Four a year, two to a suit: a shell that ties a carer's upper arm, and the air drive behind it, to the bar outside the arm of a lifting suit. One design should serve both arms.

The datum lies on the bar's inner face, on its centre line, at the shell's mid-height. The bar is 22 mm wide, with M5 threads at 0 and 55 mm up and down. Another screw's tip may stand out 28 mm below.

The arm's axis is 51.5 mm inboard, and 6 mm of padding lines the shell. The drive's base mounts on a plane 69 mm to the rear, by M4 screws 37.5 mm inboard and 72 mm up and down. It pushes forward there with about 240 N.

A 38 mm strap, 55 mm below the datum, holds the arm with up to 330 N. It is clamped by an M4 screw 25 mm behind the bar's centre line and returns round the shell's rear wall about 100 mm inboard.

An angle with one large bend reaches everything: a side wall on the bar and a rear wall for the drive. The arm goes in from the front. The bend has an inside radius of 24 mm, so the padding follows the arm.

I take 3 mm of 6061-T6, laser-cut and rolled, 160 mm long. The drive's 240 N acts 36 mm from the side wall's middle, and half the strap's pull, 165 N, 99 mm from it: 25 N m together. On the 132 mm left beside five 5.5 mm holes that averages 126 MPa, about half of what the alloy bears.

The rear wall runs to 109.5 mm inboard, far enough for a 41 × 3 mm slot in which the strap turns back on itself. On square laser-cut edges a strap that pulls with 165 N would chafe through, so the rims of both slots and the wall's end are rounded to 1 mm on both faces, while the sheet is still flat.

To serve either arm, the shell is alike at both ends. Strap slot, clamp thread and the clearance hole for the stray screw tip are each there twice. Turned upside down, it becomes the other arm's shell.

The part in CadQuery (millimetres):

```python
"""Upper arm shell."""

import cadquery as cq

UPPER_ARM = 262                    # shoulder pin to upper elbow pin
CLEAR = {3: 3.4, 4: 4.5, 5: 5.5, 6: 6.6}
SECTOR_T = 5
ELBOW_BASE_SCREWS = (18, 162)
UPPER_HINGE = 10
BAR_W = 22
FAN_X = -40
ARM_BEND = 24                                                 # inside radius of the bend
SHELL_T, SHELL_BACK, SHELL_MIDDLE, SHELL_L, SHELL_SCREWS = 3, 69, 162, 160, (-55, 0, 55)
ARM_STRAP_W = 38
ARM_STRAP_Z, ARM_STRAP_SCREW, ARM_STRAP_SLOT = SHELL_SCREWS[-1], 25, -103    # below the shell's middle; its screw behind the bar, and its slot
SHELL_EDGE = -112
ARM_CARRIER_SCREWS = (56, 190)


def make_upper_arm_shell():
    """It has the load strap's screw hole and slot at both ends, so that it serves either arm.

    The origin lies in the middle of the bar's 5 mm thickness, 2.5 mm outboard of the brief's datum. X points outboard and Y to the rear; Z points up on the left arm.
    """
    side = -SECTOR_T / 2
    bend_x, bend_y = side - SHELL_T - ARM_BEND, SHELL_BACK - SHELL_T - ARM_BEND
    shell = (
        cq.Workplane("XY")
        .moveTo(side, -BAR_W / 2)
        .lineTo(side, bend_y)
        .tangentArcPoint((bend_x, SHELL_BACK), relative=False)
        .lineTo(SHELL_EDGE, SHELL_BACK)
        .lineTo(SHELL_EDGE, SHELL_BACK - SHELL_T)
        .lineTo(bend_x, SHELL_BACK - SHELL_T)
        .tangentArcPoint((side - SHELL_T, bend_y), relative=False)
        .lineTo(side - SHELL_T, -BAR_W / 2)
        .close()
        .extrude(SHELL_L / 2, both=True)
    )

    slots = (
        cq.Workplane("XZ", origin=(0, SHELL_BACK, 0))
        .pushPoints([(ARM_STRAP_SLOT, ARM_STRAP_Z), (ARM_STRAP_SLOT, -ARM_STRAP_Z)])
        .slot2D(ARM_STRAP_W + SHELL_T, SHELL_T, 90)
        .extrude(SHELL_T)
    )
    shell = shell.cut(slots)
    shell = (
        shell.edges("not |Y")
        .filter(lambda edge: edge.Center().x < ARM_STRAP_SLOT + SHELL_T)
        .fillet(1)    # of the slots and the wall's end, where square edges would chafe the loaded strap
    )

    tip = ARM_CARRIER_SCREWS[1] - SHELL_MIDDLE    # clears the stray screw tip, on the left arm and on the right
    base_screws = [SHELL_MIDDLE - UPPER_ARM + UPPER_HINGE + r for r in ELBOW_BASE_SCREWS]
    return (
        shell.copyWorkplane(cq.Workplane("YZ"))
        .pushPoints([(ARM_STRAP_SCREW, ARM_STRAP_Z), (ARM_STRAP_SCREW, -ARM_STRAP_Z)])
        .hole(4, 2 * SHELL_T)
        .copyWorkplane(cq.Workplane("YZ"))
        .pushPoints([(0, z) for z in (*SHELL_SCREWS, tip, -tip)])
        .hole(CLEAR[5])
        .copyWorkplane(cq.Workplane("ZX", origin=(0, SHELL_BACK, 0)))
        .pushPoints([(z, FAN_X) for z in base_screws])
        .hole(4)
    )


result = make_upper_arm_shell()
```
